At the top of a steel brace beside a machine's column, this piece closes the tube and takes the screw that trims the column's lean. The brace is a 50 mm square tube with a 3 mm wall and 6 mm outer corners; it leans 1.3° but its top is cut level, and the upright adjuster has an M16 thread 26 mm long, centred on the tube. The brace pulls or pushes with at most 1.1 kN, the joint is permanent and indoors, and 20 are wanted each year.

The load is small: 1.1 kN over 20 mm of M16 thread is little more than 1 MPa in shear. What matters is a straight thread and a sound joint to the tube.

I cut the plug from 20 mm S235 plate by laser and tap it M16 right through. Mild steel welds readily to the brace, and the two are painted together.

The outline is the tube's own, 50 mm square with 6 mm corners, so the plug sits on the end flush with all four walls and is welded round the outside. No step has to be machined to enter the tube.

At 20 mm the thread is 1.25 diameters long, and the adjuster's 26 mm thread still has 6 mm left for movement.

CAD program (build123d, mm):

```python
"""Brace plug."""

from collections import namedtuple
from build123d import *

BRACE = 50
BRACE_WALL = 3
PLUG_T = 20
Z = Vector(0, 0, 1)
PITCH = {2: 0.4, 3: 0.5, 4: 0.7, 5: 0.8, 6: 1, 8: 1.25, 10: 1.5, 12: 1.75, 16: 2}
POINT = 0.3  # height of a drill's point over its diameter
Bore = namedtuple("Bore", "at way d depth kind through screw counterbore sink pitch", defaults=(None, None, None, None))


def tapped(points, way, d, depth, through=False, pitch=None):
    return [Bore(Vector(p), way, d, depth, "tap", through, pitch=pitch or PITCH[d]) for p in points]


def core_size(hole):
    """Diameter and depth of what is drilled before the tap or reamer."""
    if hole.kind == "tap":
        return round(hole.d - hole.pitch + 0.001, 1), hole.depth + (0 if hole.through else 3 * hole.pitch)
    if hole.kind == "ream":
        return hole.d - (0.2 if hole.d < 13 else 0.5), hole.depth + (0 if hole.through else 1)
    return hole.d, hole.depth


def drill(holes):
    """Cuts a table of holes into the piece that is being built."""
    cutters = []
    for hole in holes:
        (core, deep), r = core_size(hole), hole.d / 2
        line = [(0, -0.5), (r, -0.5)]
        if hole.counterbore:
            line = [(0, -0.5), (hole.counterbore[0] / 2, -0.5), (hole.counterbore[0] / 2, hole.counterbore[1]), (r, hole.counterbore[1])]
        elif hole.sink:
            line = [(0, -0.5), (hole.sink / 2 + 0.5, -0.5), (r, hole.sink / 2 - r)]
        if hole.through:
            line += [(r, hole.depth + 0.5), (0, hole.depth + 0.5)]
        else:
            steps = {"drill": [(r, deep)], "ream": [(r, deep), (core / 2, deep)], "tap": [(r, hole.depth), (core / 2, hole.depth), (core / 2, deep)]}
            line += [*steps[hole.kind], (0, deep + POINT * core)]
        section = Face(Wire.make_polygon([(x, 0, z) for x, z in line]))
        cutters.append(Solid.revolve(section, 360, Axis.Z).moved(Plane(hole.at, z_dir=hole.way).location))
    add(cutters, mode=Mode.SUBTRACT)


def both(size):
    return (-size / 2, size / 2)


def outline(points, r=0, plane=Plane.XY):
    """A polygon with rounded corners; a third number is that corner's own radius."""
    with BuildSketch(plane) as shape:
        Polygon(*[p[:2] for p in points], align=None)
        for point in points:
            if radius := (point[2] if len(point) > 2 else r):
                fillet(shape.vertices().sort_by_distance((*point[:2], 0))[0], radius)
    return shape.sketch


def oblong(xs, ys, r=0, plane=Plane.XY):
    return outline([(xs[0], ys[0]), (xs[1], ys[0]), (xs[1], ys[1]), (xs[0], ys[1])], r, plane)


def prism(sketch, way, mode=Mode.ADD, taper=0):
    extrude(sketch, amount=way.length, dir=way.normalized(), taper=taper, mode=mode)


BRACE_PLUG_HOLE = tapped([(0, 0, PLUG_T)], -Z, 16, PLUG_T, True)

with BuildPart() as plug:
    prism(oblong(both(BRACE), both(BRACE), 2 * BRACE_WALL), Z * PLUG_T)
    drill(BRACE_PLUG_HOLE)

result = plug.part
```
